- Closes a 50 mm round gear motor, locates the upper ends of its axles and carries the mounting bracket.
- Datum: underside and rotor axis; x points right.
- The can's rim supports it at 24.1 to 25 mm radius. Five tabs, 4.4 mm wide, fold over it at 46, 126, 234, 270 and 314°.
- Axles, 2.00 mm, entering from below, unseen: (0, 0), (−1.59, 11.89), (10.63, 7.48), (11.54, −5.99).
- Output bush, 11 mm outside: (0, −13).
- Gear plate tenons, 2 × 1.21 × 1 mm, at 22.6 mm radius, 0, 145 and 215°; the shoulders beside them push up with 53 N in all.
- Bracket: centred by the bush, held by 2.9 mm screws from below at (±28.5, 0).
- M3 clinch nut, 4.2 mm barrel, for an earth wire: (−29, 7.3).
- The machine's cheeks are 36 mm either side of the axis.
- Jam torque 1.8 N m. 50,000 a year.

A flat steel blank can do all of this: DC01, 1.21 mm thick, pierced and blanked in a progressive die and zinc-plated. Plated metal under the tabs and the clinch nut also gives the earth wire a path to the can.

Two ears reach 33.5 mm from the axis, inside the cheeks, and carry the bracket's screws. A jam puts 1,800 / 57 = 32 N on each. Their holes are 3.5 mm, wide enough for the bracket to centre itself on the bush. The right ear has a spare 3.6 mm hole.

The axle holes are 2.03 mm, countersunk to 3 mm from below, so that the cones gather four axles nobody can see. These holes and the 11 mm bush hole are reamed after plating, to a true position of 0.04 mm, in a jig paired with the gear plate's; that keeps the axles upright and the shaft's bores in line.

Notches 5.4 mm wide let the tabs fold inside the rim's edge. Slots of 1.6 × 2.3 mm take the tenons.

The part in OpenSCAD (millimetres):

```openscad
// Cover.

$fn = 96;

CAN_R = 25;
SHEET = 0.91;
PLATE = 1.21;
CAN_IN = CAN_R - SHEET;
TAB_ANGLES = [46, 126, 234, 270, 314];
TAB_ARC = 10;
TAB_BEND = 1;
TAB_PLAY = 0.5;
EAR_X = 33.5;
EAR_Y = [-12.2, 4];
EAR_CORNER = 3.5;
SPARE_AT = [29.8, -8.5];  // the ear's second hole, which the bracket leaves unused
SPARE_HOLE = 3.6;
SCREW_X = 28.5;
SCREW_HOLE = 3.5;  // wide, so that the bracket centres itself on the bush
EARTH_AT = [-29, 7.3];
CLINCH_HOLE = 4.2;
OFFSET = 13;  // of the output shaft from the rotor
PIN_GUIDE = 2.03;
PIN_MOUTH = 3;
// gear stages, which set the axles' distances: module, pinion teeth, wheel teeth, and the wheel's lower and upper face
STAGES = [
    [0.4, 12, 48, 0.2, 1.8],
    [0.5, 12, 40, 2.8, 5],
    [0.6, 12, 33, 5.5, 7.7],
    [0.6, 12, 33, 8.2, 11.2]
];
LEG_ANGLES = [0, 145, 215];
LEG_R = 23.2;
SLOT_L = 2.3;
SLOT_W = 1.6;

function sum(v, i = 0) = i < len(v) ? v[i] + sum(v, i + 1) : 0;

CENTRES = [for (s = STAGES) s[0] * (s[1] + s[2]) / 2];
RADII = [0, CENTRES[0], OFFSET, OFFSET, OFFSET];
STEPS = [
    for (i = [1 : len(RADII) - 2])
        let (a = RADII[i], b = RADII[i + 1], c = CENTRES[i])
            acos((a * a + b * b - c * c) / (2 * a * b))
];
ANGLES = [for (i = [0 : len(RADII) - 1]) sum(STEPS, max(i - 1, 0)) - 90];
AXES = [for (i = [0 : len(RADII) - 1]) RADII[i] * [cos(ANGLES[i]), sin(ANGLES[i])]];  // rotor, three pins, output
BUSH_D = 11;
eps = 0.01;

module rounded_plate(x, y, corner, at, angle) {
    rotate(angle)
        translate(at)
            offset(r = corner)
                offset(delta = -corner)
                    square([x, y], center = true);
}

module cover_outline() {
    offset(r = -1.5)
        offset(delta = 1.5) {
            circle(r = CAN_R, $fn = 240);
            for (angle = [0, 180])
                rounded_plate(EAR_X, EAR_Y[1] - EAR_Y[0], EAR_CORNER, [EAR_X / 2, sum(EAR_Y) / 2], angle);
        }
}

module cover_profile() {
    difference() {
        cover_outline();

        for (angle = TAB_ANGLES)  // notches for the can's tabs
            rounded_plate(4, TAB_ARC * PI / 180 * CAN_R + 2 * TAB_PLAY, 0.3, [CAN_IN - TAB_BEND + 2, 0], angle);
        for (angle = LEG_ANGLES)
            rounded_plate(SLOT_W, SLOT_L, 0.3, [LEG_R - PLATE / 2, 0], angle);

        for (x = [SCREW_X, -SCREW_X])
            translate([x, 0]) circle(d = SCREW_HOLE);
        translate(SPARE_AT) circle(d = SPARE_HOLE);
        translate(EARTH_AT) circle(d = CLINCH_HOLE);
        translate(AXES[4]) circle(d = BUSH_D);
    }
}

module pin_hole() {
    translate([0, 0, -eps]) {
        cylinder(d = PIN_GUIDE, h = PLATE + 2 * eps);
        cylinder(d1 = PIN_MOUTH + 2 * eps, d2 = 0, h = PIN_MOUTH / 2 + eps);
    }
}

module cover() {
    difference() {
        linear_extrude(PLATE) cover_profile();

        for (i = [0 : 3])  // the cones gather the pins as the cover goes on
            translate(AXES[i]) pin_hole();
    }
}

cover();
```
